- This upright carries a hanging mannequin from behind. It is in full view beside garments, so it must not rust or snag.
- Heights are from its lower end. A socket with a 32.2 mm bore holds it from 0 to 100 mm; a sleeve of the same bore sits on it from 1,623 to 1,663 mm, where it ends.
- A screw with a 4 mm dog point enters from the back at 25 mm, and another at 1,653 mm. They keep the top facing ahead.
- Load: 20.5 kg, hung 330 mm in front of the axis. The top may bend forward by 16 mm at most.
- Two 6 mm cables run up inside. One leaves on the mannequin's right at 1,147 mm, through a grommet for a 14 mm hole.
- Two clamps with 32.2 mm bores slide on from the top and carry the emergency stop. Their middles are at 1,208 and 1,262 mm, and a set screw in each bears on the outside.
- 30 a year.

The load is a steady moment of 20.5 x 9.81 x 0.33 = 66 N m over 1,523 mm of free length. The bores fix the outside at 32 mm, so the wall decides the stiffness. With 3 mm the top bends forward 14 mm; with 2 mm it would be 19, over the limit. Stress is only 37 MPa.

Stainless tube, sawn and polished, needs no paint that a clamp or sleeve could scrape off. Its 26 mm bore passes both cables easily.

The 14 mm cable hole goes through one wall only, on the side. There the forward bending puts hardly any stress on the tube. The two 4.1 mm holes for the dog points are at the back, 25 mm from the lower end and 10 mm from the upper, both inside their sleeves.

The part in OpenSCAD (millimetres):

```openscad
// Post. A dog point screw at each end enters a hole; together they keep the sleeve on top facing ahead.

$fn = 96;

DOG_POINT = 4;  // ISO 4028, M6: diameter
HARNESS_HOLE = 14;
POST_WALL = 3;
POST_BOTTOM = 245;
POST_TOP = 1908;
SOCKET_SCREWS = [270, 325];
POST_D = 32;
KNUCKLE_SCREWS = [1878, 1898];
STOP_CABLE_Z = 1392;

DOG_HOLE = DOG_POINT + 0.1;
length = POST_TOP - POST_BOTTOM;
eps = 0.1;

// A hole from the z axis outward.
module side_hole(d, z, angle) {
    translate([0, 0, z])
        rotate([0, 90, angle])
            cylinder(d = d, h = 40);
}

difference() {
    cylinder(d = POST_D, h = length);

    translate([0, 0, -eps])
        cylinder(d = POST_D - 2 * POST_WALL, h = length + 2 * eps);

    side_hole(HARNESS_HOLE, STOP_CABLE_Z - POST_BOTTOM, 180);
    for (z = [SOCKET_SCREWS[0], KNUCKLE_SCREWS[1]])
        side_hole(DOG_HOLE, z - POST_BOTTOM, 90);
}
```
